Design the axle that drives and carries one wheel of a 14.5 kg indoor robot, four to a robot, 2,000 a year.

Distances run outboard from the inboard face of a plastic bushing:

- bushing, 9.525 mm bore: 0 to 12.7
- gear with a 9.57 mm hex bore: 42.5 to 56.5, carried in a ball bearing centred at 52.15
- spacer, 10.9 mm bore: 56.5 to 69.2
- wheel's hub, 9.57 mm hex bore: 69.2 to 94.6, with the load at 88.25
- spacer, 10.9 mm bore: 94.6 to 100.95

A 12.7 mm washer and a 1/2 in long 10-32 screw hold each end. The axle has to go in from outboard, through the gear. It needs 0.5 to 0.8 mm of end play so that the bushing isn't pinched. Worst load is 142 N on the wheel and 1.1 N m of torque.

Gear and wheel both have hex bores, so I start from cold-drawn 3/8 in hex bar in free-cutting steel, plated afterwards, and turn only what must be round. The corners come down to 10.7 to pass the spacers.

The inboard end gets a 9.42 journal, 14 long. A hex running on its corners would wear the plastic; the round end gives the bushing a full bearing surface, and slips through the gear's 9.57 bore during fitting.

The length is 101.6, which is 0.65 more than the parts from bushing to outer spacer, and that is the end play. Each end is tapped 10-32, 14 deep, so the screws clamp their washers on the axle itself and not on the bushing.

The wheel overhangs the bearing by 36.1. Bending is 142 × 36.1 = 5.1 N m, and over 90 mm³ of hex that is 57 MPa.

CAD program (FreeCAD, mm):

```python
"""Hex axle. The journal's end is z = 0; the chamfer at the wheel's end reaches below the flats."""

import math

import FreeCAD as App
import Part
from FreeCAD import Vector

INCH = 25.4
THREAD_D = 0.19 * INCH
TAP_DRILL = 4.05
HEX_AF, HEX_ROUND_D, HEX_TIP = 3 / 8 * INCH, 10.7, 0.9
AXLE_LENGTH, AXLE_TAP_DEPTH, AXLE_DRILL_DEPTH = 4 * INCH, 14, 17
AXLE_JOURNAL_D, AXLE_JOURNAL_L, AXLE_EDGE = 9.42, 14, 0.5  # the round end that runs in the bushing


def hexagon(across_flats):
    radius = across_flats / 2 / math.cos(math.radians(30))
    points = [Vector(radius * math.cos(math.radians(60 * i)), radius * math.sin(math.radians(60 * i)), 0)
              for i in range(6)]
    return Part.Face(Part.makePolygon(points + points[:1]))


AXLE_SHOULDER = AXLE_JOURNAL_L + (HEX_ROUND_D - AXLE_JOURNAL_D) / 2

journal, corners = AXLE_JOURNAL_D / 2, HEX_ROUND_D / 2
profile = [(0, 0), (journal - AXLE_EDGE, 0), (journal, AXLE_EDGE), (journal, AXLE_JOURNAL_L), (corners, AXLE_SHOULDER),
           (corners, AXLE_LENGTH - HEX_TIP), (corners - HEX_TIP, AXLE_LENGTH), (0, AXLE_LENGTH), (0, 0)]
section = Part.Face(Part.makePolygon([Vector(0, r, z) for r, z in profile]))
axle = section.revolve(Vector(0, 0, 0), Vector(0, 0, 1), 360)
axle = axle.common(hexagon(HEX_AF).extrude(Vector(0, 0, AXLE_LENGTH)))
for z, inward in ((0, Vector(0, 0, 1)), (AXLE_LENGTH, Vector(0, 0, -1))):
    axle = axle.cut(Part.makeCylinder(THREAD_D / 2, AXLE_TAP_DEPTH, Vector(0, 0, z), inward))
    axle = axle.cut(Part.makeCylinder(TAP_DRILL / 2, AXLE_DRILL_DEPTH, Vector(0, 0, z), inward))

result = axle.removeSplitter()
Part.show(result)
```
